Inside a toy robot's pelvis, one piece must hold two leg pins and a rocker's pivot true to each other. Datum: the hip pin's axis at mid-width; x sideways, y rearward, z up.

- Hip pin: steel, 4 × 50, along x, through the datum.
- Cross pin: steel, 3 × 60, knurled in its middle, along x at y -9, z -7.5. Both pins must stay fixed.
- Rocker: turns about y through the datum on a 4.15 bore, from y 7.2 to 12. A rib at y 12.3 keeps it on. Its arms can push it up or down with 63 N at y 10.8.
- Torso: two 4.6 mm posts end at y -8.6, x ±6.5, z 11.5, and take 2.3 × 8 screws from behind. Its side walls, at x ±14.4 to ±17.4, steady both pins: the legs' sleeves, which run on the hip pin, pass through bores there with less than 0.2 mm of play all round, and the cross pin lies in slots that are open to the rear.
- Moving links run outside x ±7.05, and at the posts' height lie behind y -4.5.

Each leg may be twisted with 0.34 N m. We build 200,000 a year.

The rocker's pivot decides the material. It is a 4 mm peg that stands out from a shoulder at y 7.05, so 63 N acts 3.75 mm from its root: 63 × 3.75 / 6.28 = 38 MPa. Acetal bears that, and the rocker turns on it without a bush.

The frame is injection moulded and parted at mid-width, so that both pin bores lie along the pull. Each bore is drafted from its middle and is slightly tight halfway out: 0.025 mm on the hip pin and 0.05 mm on the cross pin. The hip pin's hub is 13.6 mm long, just inside the moving links, to keep the long pin square. The cross pin's hub is 7.6 mm.

A 2 mm web, a spine and a diagonal brace tie the hubs together and to the top flange. The flange lies 2 mm thick on the two posts and wraps 1 mm over them, which locates the frame. Its screw notches are open to the sides, so they need no slides in the mould.

The part in build123d (millimetres):

```python
"""Hip frame. Holds the hip pin, the cross pin and the rocker's peg to each other. Both pins are pressed in to the stop of a jig.
Heights count from the robot's floor: the brief's datum, the hip pin's axis, lies at z 96."""

import math
from build123d import *

FRONT = Vector(0, -1, 0)
REAR = Vector(0, 1, 0)
LEFT = Vector(1, 0, 0)
RIGHT = Vector(-1, 0, 0)
SIDES = (1, -1)
ARC = "arc"  # marks the middle point of an arc in an outline
PLAY = 0.15
LEAD_IN = 0.4  # chamfer where one piece enters another
HIP_Z = 96
LINK_Y, LINK_DROP = -9, 7.5  # the cross pin's y, and how far it lies below the hip pin
CROSS_PIN_Z = HIP_Z - LINK_DROP
CLEAR_D = 2.6
POST_D = 4.6
SPIGOT = 1
FRAME_SCREWS = [(s * 6.5, 107.5) for s in SIDES]


def oblong(u0, v0, u1, v1):
    return [(u0, v0), (u1, v0), (u1, v1), (u0, v1)]


PRESS = -0.05
HIP_PIN_D = 4
CROSS_PIN_D = 3
LINK_T = 2
LEVER_X = 9.2
ARM_LINK_X = LEVER_X - PLAY - LINK_T
ROCKER_Y = 10.8
ROCKER_T = 2.4
ROCKER_PEG = 4
ROCKER_EYE = 6.3
ROCKER_HUB = 3.6
ROCKER_BACK = ROCKER_Y + ROCKER_T / 2 + PLAY
FRAME_HUB, FRAME_W, FRAME_SEAT, FRAME_T, FRAME_WALL = ARM_LINK_X - 0.25, 3.8, 8.6, 2, 1.6


def tan(degrees):
    return math.tan(math.radians(degrees))


def spot(pull, u, v, w=0):
    """The point w along the pull from (u, v) on the seam."""
    return (Vector(u, 0, v) if pull.Y else Vector(0, u, v) if pull.X else Vector(u, v, 0)) + pull * w


def lofted(sections, ruled=False):
    """A loft whose flat faces are true planes."""
    return Solid(Shell([Face(face.outer_wire()) if face.is_planar else face for face in Solid.make_loft(sections, ruled).faces()]))


def closed_wire(outline, points):
    """Lines through the points, and arcs where their outline marks them."""
    edges = []
    for k, p in enumerate(outline):
        after = (k + 1) % len(outline)
        if ARC in p:
            edges.append(Edge.make_three_point_arc(points[k - 1], points[k], points[after]))
        elif ARC not in outline[after]:
            edges.append(Edge.make_line(points[k], points[after]))
    return Wire(edges)


def ring(pull, outline, w, grow=0.0):
    """An outline of lines and arcs at the depth w, grown all round."""
    flat = [complex(*p[:2]) for p in outline]
    sense = math.copysign(1, sum((p.conjugate() * q).imag for p, q in zip(flat, flat[1:] + flat[:1])))
    points = []
    for p, q, r in zip(flat[-1:] + flat, flat, flat[1:] + flat[:1]):
        m, n = (e / abs(e) * -1j * sense for e in (q - p, r - q))
        q += (m + n) * grow / max(1 + (m.conjugate() * n).real, 0.3)
        points.append(spot(pull, q.real, q.imag, w))
    return closed_wire(outline, points)


def prism(pull, outline, start=-2, end=38, grow=0.0, draft=0.7, true_at=18):
    """An outline drawn along the pull. It narrows by draft, and has its true size at the depth true_at."""
    return lofted([ring(pull, outline, w, grow + (true_at - w) * tan(draft)) for w in (start, end)], ruled=True)


def rod(pull, u, v, d, start, end, draft=0.0):
    """A pin, boss or hole along the pull, d across at its start, widening by draft."""
    plane, length = Plane(spot(pull, u, v, start), z_dir=pull * math.copysign(1, end - start)), abs(end - start)
    return Solid.make_cone(d / 2, d / 2 + length * tan(draft), length, plane) if draft else Solid.make_cylinder(d / 2, length, plane)


def turned(axis, profile, pull=None):
    """A profile of (place along the axis, radius), turned all round, or only on the side of the seam that pull names."""
    out = pull.cross(axis.direction) if pull else Plane(axis.position, z_dir=axis.direction).x_dir
    outline = [(profile[0][0], 0), *profile, (profile[-1][0], 0)]
    return Solid.revolve(Face(closed_wire(outline, [axis.position + axis.direction * at + out * r for at, r, *_ in outline])), 180 if pull else 360, axis)


def mouth(pull, u, v, d, at, into, size=LEAD_IN):
    """The lead-in of a hole of the diameter d, which starts at that depth and goes on into (1 or -1) the piece."""
    return rod(pull, u, v, d - 0.2, at + into * (size + 0.1), at - into * 0.05, 45)


def peg(pull, u, v, d, start, end):
    """A pin with a lead-in at its end."""
    way = math.copysign(1, end - start)
    return turned(Axis(spot(pull, u, v, start), pull * way), [(0, d / 2), (abs(end - start) - LEAD_IN, d / 2), (abs(end - start), d / 2 - LEAD_IN)])


def frame_notch(u, v, d, start, end, draft=0.0):
    """A notch for a screw or its post, open to the frame's side."""
    r, s = d / 2, math.copysign(1, u)
    return prism(FRONT, [(u + 5 * s, v - r - 0.1), (u, v - r), (u - s * r, v, ARC), (u, v + r), (u + 5 * s, v + r + 0.1)], start, end, draft=draft, true_at=start)


(x, z), front, back = FRAME_SCREWS[0], -FRAME_SEAT - SPIGOT, FRAME_T - FRAME_SEAT
hubs = [(0, HIP_Z, HIP_PIN_D + PRESS / 2, FRAME_HUB), (LINK_Y, CROSS_PIN_Z, CROSS_PIN_D + PRESS, FRAME_W)]
shoulder, r = ROCKER_Y - ROCKER_HUB - PLAY, ROCKER_EYE / 2 - 0.2
web = [(LINK_Y, CROSS_PIN_Z - 1), (LINK_Y + 2, CROSS_PIN_Z - 1), (1.5, HIP_Z - r), (shoulder, HIP_Z - r), (shoulder, HIP_Z + r), (1, HIP_Z + r), (back - 0.2, z - 3), (LINK_Y, z - 3)]
spine = oblong(front, CROSS_PIN_Z, front + FRAME_WALL, z)
brace = [(LINK_Y + 0.5, CROSS_PIN_Z - 0.6), (0.5, HIP_Z - 0.6), (-0.5, HIP_Z + 0.6), (LINK_Y - 0.5, CROSS_PIN_Z + 0.6)]
with BuildPart() as frame:
    for pull in (LEFT, RIGHT):
        add([prism(pull, outline, 0, w, draft=0.55, true_at=w) for outline, w in ((web, 1), (spine, FRAME_W - 0.2), (brace, FRAME_W - 0.2), (oblong(front, z - 3.6, back, z + 3.6), x + 2.8))])
        add([rod(pull, u, v, d + 2 * FRAME_WALL - 0.15, w, 0, 0.55) for u, v, d, w in hubs])
    add(peg(REAR, 0, HIP_Z, ROCKER_PEG, 1, ROCKER_BACK))
    for pull in (LEFT, RIGHT):  # each bore is drafted from its middle, and has its interference halfway out
        add([rod(pull, u, v, d - w * tan(0.55), 0, 10, 0.55) for u, v, d, w in hubs], mode=Mode.SUBTRACT)
        add([mouth(pull, u, v, d + 0.05, w, -1, 0.3) for u, v, d, w in hubs], mode=Mode.SUBTRACT)
    add([frame_notch(u, v, *notch) for u, v in FRAME_SCREWS for notch in ((CLEAR_D, 4, 12), (POST_D + 0.1, FRAME_SEAT, FRAME_SEAT + 1.5, -15))], mode=Mode.SUBTRACT)

result = frame.part
```
